Six rollers on a small rail trolley each need a fixed axle that stands out from one side of a plate. At 20 trolleys a year that is 120.

Datum: the plate's face. The plate is 12 mm thick in four places and 15 mm in two, with a reamed 20 mm hole; the back is free for 40 mm. The roller turns on two sealed bearings, 25 mm bore and 15 mm wide each, side by side. The first begins 58 mm out from the face, and the roller's tread is centred 74 mm out. The bearings must not wander along the axle, and the roller must come off for service.

Radial load reaches 3.5 kN at the tread. The axle doesn't turn, but someone has to hold it while it is tightened, with only the roller's side within reach.

The load sits far from its support: 3.5 kN × 74 mm = 259 N·m at the plate. A 32 mm collar fills the 58 mm up to the bearings and spreads this over the plate's face. There the bending stress is 80 MPa.

Turned from 42CrMo4 bar, the axle has a 20 mm spigot, 9 mm long, that centres it even in the thinner plate. An M16 thread behind it takes washer and lock nut. To keep the collar seated all round, the nut must clamp with about 47 kN, which suits this steel.

The 25 mm journal is a sliding fit in the bearings' standing rings. A groove for a circlip leaves them 0.3 mm of float, 0.1 mm of it the clip's own play in the groove, and lets the roller come off.

An 8.5 mm cross hole in the collar takes a bar to hold the axle. At its worst angle it raises the nominal stress there to about 90 MPa, still low.

CAD program (CadQuery, mm):

```python
"""Stub axle."""

import cadquery as cq

PITCH = {6: 1, 8: 1.25, 10: 1.5, 12: 1.75, 16: 2, 20: 2.5, 24: 3}  # ISO metric coarse
BEARING = (25, 52, 15)
SHAFT_GROOVE = (23.9, 1.3)
END_FLOAT, FIT, EDGE = 0.2, 0.02, 1
JOURNAL_D = BEARING[0] - 0.015
COLLAR_D, COLLAR_L, JOURNAL_L = 32, 58, 35
SPIGOT_D, SPIGOT_L, STUB_THREAD, STUB_L, RELIEF = 20, 9, 16, 40, 4.15
TOMMY_D = 8.5


def relief_d(thread):
    return thread - 1.5 * PITCH[thread]


STUB_GROOVE_Z = COLLAR_L + 2 * BEARING[2] + END_FLOAT

axle = (
    cq.Workplane("XY", origin=(0, 0, -STUB_L))
    .circle(STUB_THREAD / 2).extrude(STUB_L - SPIGOT_L - RELIEF)
    .faces(">Z").workplane().circle(relief_d(STUB_THREAD) / 2).extrude(RELIEF)
    .faces(">Z").workplane().circle(SPIGOT_D / 2 - FIT).extrude(SPIGOT_L)
    .faces(">Z").workplane().circle(COLLAR_D / 2).extrude(COLLAR_L)
    .faces(">Z").workplane().circle(JOURNAL_D / 2).extrude(JOURNAL_L)
)
axle = axle.faces("<Z").edges().chamfer(1.5 * EDGE)
axle = axle.faces(">Z").edges().chamfer(EDGE)

groove = (
    cq.Workplane("XY", origin=(0, 0, STUB_GROOVE_Z))
    .circle(BEARING[0] / 2)
    .circle(SHAFT_GROOVE[0] / 2)
    .extrude(SHAFT_GROOVE[1])
)
tommy_hole = (
    cq.Workplane("YZ", origin=(0, 0, COLLAR_L / 2))
    .circle(TOMMY_D / 2)
    .extrude(COLLAR_D / 2, both=True)
)
axle = axle.cut(groove)
axle = axle.cut(tommy_hole)  # a bar in it holds the axle while its nut is tightened

result = axle
```
